Under the swinging carrier of a mitre saw, one leg does two jobs. It stands on a castor that supports the carrier, and it holds the end of the conduit for hoses and cables.

Datum: the conduit's horizontal axis.

- Join the carrier's flat underside, 34 mm above the axis.
- Stand on the castor's fork plate, 60 x 36 x 8 mm, whose top is 30 mm below the axis. The plate is centred under the leg and turned 22° from the conduit's direction.
- Carry 3 kN upward from the castor, taken as the whole weight of bow and carrier.
- Hold a plastic sleeve of 50 mm diameter, with a spigot 52 mm long and a 59 mm shoulder. The shoulder seats in line with the carrier's end.
- Let the sleeve be locked and taken out again from the side.
- Expect dripping cutting fluid.
- Quantity: 150 a year.

Castor load and conduit meet at one place, so I put the conduit's bore straight through the leg. It is a block of S235 flat bar, 70 mm wide, 64 mm high and 40 mm thick, sawn and welded under the carrier. It is machined there after stress relief, because welding would shift a finished bore.

The bore is 50.2 mm, which leaves the sleeve 0.2 mm of play. About 10 mm of steel remains on each side. Those two walls carry the castor's load past the hole. Below the bore only 4.9 mm is left. The 8 mm fork plate is welded against it, but at 36 mm it is too narrow to bridge the hole. With the load spread over those 36 mm, the 4.9 mm of steel alone would see 1,500 x (25.1 - 9) / (40 x 4.9² / 6) = 151 N/mm², below the yield of 235.

An M6 thread enters from the side at half the thickness. Its set screw has about 10 mm of thread and presses on the sleeve, so the conduit can be released without touching the castor.

CAD program (OpenSCAD, mm):

```openscad
// Carrier leg, drawn lying down: the conduit's axis is z, and y points up to the carrier.
// The sleeve's shoulder seats at z = LEG_T. Names in _Z are heights above the floor.

$fn = 96;

CARRIER_Z = 600;
CARRIER_T = 40;
CARRIER_UNDER = CARRIER_Z - CARRIER_T;
LEG_T = 40;
LEG_W = 70;
LEG_Z = 496;
CONDUIT_D = 50;
CONDUIT_Z = 526;
SEAM_GAP = 0.2;
eps = 0.01;

module leg() {
    difference() {
        translate([-LEG_W / 2, LEG_Z - CONDUIT_Z, 0])
            cube([LEG_W, CARRIER_UNDER - LEG_Z, LEG_T]);

        translate([0, 0, -eps])
            cylinder(d = CONDUIT_D + SEAM_GAP, h = LEG_T + 2 * eps);

        translate([0, 0, LEG_T / 2])
            rotate([0, 90, 0])
                cylinder(d = 6, h = LEG_W / 2 + eps);
    }
}

leg();
```
